Rock and muck fall on the side deck of a mining rig. The deck has a service hatch that must be closed in work and opened with a hand tool.

Datum: hatch centre, x along the rig.
- Hatch: 180 mm long, 80 mm wide.
- Ahead of it, an opening 100 mm wide ends at x −200. A lift actuator passes through it and, at its nearest, comes to x −257. As much of this opening as possible should be covered.
- Behind it, a hose opening starts at x 220 and must stay free.
- Threads in the deck: M6 at x −150, 0 and 150, 53 mm to each side.
- Three ribs, 8 mm thick and 116 mm long, are welded across its top to hold muck back, their front faces at x −250, −215 and 180.
- Load: 1 kN from a knee or a stone. 12 a year.

A flat sheet is enough, because the deck supports it all round the hatch. 1 kN in the middle of the 80 mm span gives 20 N·m. On an 80 mm strip of 4 mm plate that is 94 MPa, well inside what S355 takes, so it needs no folded edge. Over the actuator's opening, which is wider, the ribs stiffen it.

The length does more than close the hatch. I run the front end on to x −252, over part of the actuator's opening, which leaves almost 5 mm to the actuator at its nearest. The rear end stops at x 195, 25 mm short of the hoses.

At 124 mm wide, it has room for the ribs and puts the screw rows 9 mm from its edges. It is laser-cut with six plain 6.6 mm holes. Since people lift it off by hand, its edges are chamfered before painting.

CAD program (CadQuery, mm):

```python
"""Deck cover. The hatch's centre is at x 0, y -292; z 0 is the deck's top face."""

import cadquery as cq

CLEARANCE = {3: 3.4, 4: 4.5, 5: 5.5, 6: 6.6, 8: 9, 10: 11, 12: 13.5, 16: 17.5, 20: 22}
DECK_T = 4
COVER_X = (-252, 195)
COVER_HALF = 62
BOOM_Y = -292
COVER_SCREWS = [(x, BOOM_Y + s * (COVER_HALF - 9)) for x in (-150, 0, 150) for s in (-1, 1)]

result = (
    cq.Workplane("XY")
    .center(sum(COVER_X) / 2, BOOM_Y)
    .rect(COVER_X[1] - COVER_X[0], 2 * COVER_HALF)
    .extrude(DECK_T)
    .edges("|Z")
    .fillet(4)
    .cut(cq.Workplane("XY").pushPoints(COVER_SCREWS).circle(CLEARANCE[6] / 2).extrude(DECK_T))
)
```
